The spindle turns a pipette's setting wheel into the height of its upper stop: 0.5 mm a turn, 18 turns, with a spare turn at each end. The plunger rod, 3 mm across, slides through it. Zero is the bridge's underside, on the axis.

- **Bridge:** 6.1 mm hole, 3.4 mm thick; takes the upward thrust of about 9 N from return and clutch springs.
- **Frame:** two ledges at −1.6, 8.8 mm apart, take the push when the wheel is fitted.
- **Nut:** M6 × 0.5, 8.2 mm across. Its top stands at −2 for 20 µL and −11 for 2 µL; its thread reaches 14.6 mm down. It needs an end stop at −1.5.
- **Lock ring:** slides on at 3.4 to 6.4, keyed by a flat 2.35 mm behind the axis.
- **Wheel:** its hub, with its flat at 2.3 mm, grips from 22.5 up; its floor is at 27. Two barbs, 5.25 mm apart, hook under an edge at 16.5.

Torque reaches 50 N·mm. Steam at 121 °C; 50,000 yearly.

Any tilt or play here shows as volume, so thread and thrust face must be true to each other. I turn the spindle from stainless 303, which cuts freely and stands steam, and cut thread and collar in one chucking.

- **Collar:** 9.6 mm across and 1.5 mm thick, between bridge and ledges with 0.1 mm of play. It overlaps each ledge by 0.4 mm, and its underside is the nut's upper end stop.
- **Thread:** M6 × 0.5, down to −15.6. At 2 µL the nut still holds 15.6 − 11 = 4.6 mm, less a 0.4 mm chamfer. A relief 5.2 mm across lets the thread run out below the collar.
- **Bore:** 3.3 mm, 0.3 mm over the rod. At the wheel's groove the flat leaves 0.65 mm of wall round a mean area of 14 mm². There 50 N·mm gives 50/(2 × 14 × 0.65) = 3 MPa of shear, so the thin wall is ample.
- **Flat:** 2.3 mm from the axis, from just below the lock ring to the top. It drives ring and wheel and leaves 0.65 mm of wall over the bore.
- **Groove:** 1.5 mm long, with its upper edge at 16.5 for the wheel's barbs.

The part in FreeCAD (millimetres):

```python
"""Spindle, built up from its lower end, which lies 15.6 mm under the bridge's underside.

Constants in _H and _TOP are heights over the foot of the pipette's handle, 70.1 mm under the bridge's underside.
"""

import FreeCAD as App
import Part
from FreeCAD import Vector

PLAY = 0.2  # across a running fit
BRIDGE_H = 70.1
BRIDGE_T = 3.4
BRIDGE_TOP = BRIDGE_H + BRIDGE_T
SPINDLE_D, SPINDLE_BORE, SPINDLE_CHAMFER, SPINDLE_H, SPINDLE_TOP = 6, 3.3, 0.4, 54.5, 96.9
FLAT_Y = 2.3
FLAT_H = BRIDGE_TOP - 2 * PLAY
CATCH_H = 86.6
THRUST_D = 9.6
THRUST_H = 68.6
RELIEF_D = 5.2
RELIEF_L = 1.5


def turn(*points):
    """Revolves an outline of (diameter, height) about z."""
    outline = [Vector(d / 2, 0, h) for d, h in points]
    face = Part.Face(Part.makePolygon(outline + outline[:1]))
    return face.revolve(Vector(0, 0, 0), Vector(0, 0, 1), 360)


def block(xs, ys, hs):
    (left, right), (low, high), (start, end) = xs, ys, hs
    return Part.makeBox(right - left, high - low, end - start, Vector(left, low, start))


under, over, length, catch = (h - SPINDLE_H for h in (THRUST_H, BRIDGE_H, SPINDLE_TOP, CATCH_H))
end_d = SPINDLE_D - 2 * SPINDLE_CHAMFER
spindle = turn((SPINDLE_BORE, 0), (end_d, 0), (SPINDLE_D, SPINDLE_CHAMFER), (SPINDLE_D, under), (THRUST_D, under), (THRUST_D, over), (SPINDLE_D, over),
               (SPINDLE_D, length - SPINDLE_CHAMFER), (end_d, length), (SPINDLE_BORE, length))
for top in (under, catch):  # the thread's relief, and the groove for the wheel's barbs
    spindle = spindle.cut(turn((RELIEF_D, top - RELIEF_L), (SPINDLE_D, top - RELIEF_L), (SPINDLE_D, top), (RELIEF_D, top)))
spindle = spindle.cut(block((-SPINDLE_D, SPINDLE_D), (FLAT_Y, SPINDLE_D), (FLAT_H - SPINDLE_H, length)))

result = spindle.removeSplitter()
Part.show(result)
```
